Background: in a robot vacuum the blower sits on top of a flat plastic air duct and sucks through a round hole in it. The joint must not leak, and the blower's hum should not pass into the duct.

Requirements:
- Both holes are 28 mm across and in line.
- The faces are flat and parallel, 2 mm apart once the blower is screwed to its own posts.
- Flat land round the holes: to a radius of 26.8 mm on the duct, 27 mm on the blower.
- Suction inside: up to 20 kPa.
- It must stay in place while the blower is lowered on.
- 300,000 a year.

The blower has its own posts, so this joint carries no weight and can be soft. Closed-cell foam seals at light pressure (open cells would let air through the ring), evens out small errors of the faces and keeps the hum from the duct; a hard rubber ring would pass more of it on.

The ring is 3 mm thick when free and is squeezed to 2 mm, by a third. That leaves enough spring to follow moulding tolerances. Its hole is 28 mm, flush with both openings, so nothing stands in the air. The outside is 44 mm: a band 8 mm wide, four times the height of the gap, which keeps the suction from pulling it inward, and still nearly 5 mm inside the edge of the land.

It is stuck to the duct before the blower comes down. A flat ring of foam is cut from strip with a steel-rule die.

The part in build123d (millimetres):

```python
"""Fan gasket."""

from build123d import *

class Via(tuple):
    """A point that an arc passes between two corners of an outline."""


def facing_up(wire):
    face = Face(wire)
    return face if face.normal_at().Z > 0 else Face(Wire([e.reversed() for e in wire.order_edges()[::-1]]))


def outline(*points):
    """A flat outline through corners (x, y) or (x, y, radius)."""
    edges, ring = [], [*points, points[0]]
    for k, point in enumerate(points):
        if isinstance(point, Via):
            edges.append(Edge.make_three_point_arc(ring[k - 1][:2], tuple(point), ring[k + 1][:2]))
        elif not isinstance(ring[k + 1], Via):
            edges.append(Edge.make_line(point[:2], ring[k + 1][:2]))
    face = Face(Wire(edges))
    for x, y, radius in (p for p in points if len(p) == 3 and p[2] > 0):
        face = face.fillet_2d(radius, [face.vertices().sort_by_distance((x, y, 0))[0]])
    return facing_up(face.outer_wire())


def turned(profile, places=((0, 0),), mode=Mode.ADD):
    """Revolves a profile of (r, z) about an upright axis at each place."""
    solid = revolve(Plane.XZ.location * outline(*profile), Axis.Z, mode=Mode.PRIVATE)
    if mode == Mode.PRIVATE:
        return Pos(*places[0]) * solid
    return add([Pos(*place) * solid for place in places], mode=mode)


with BuildPart() as foam:
    turned([(14, 0), (22, 0), (22, 3), (14, 3)])

result = foam.part
```
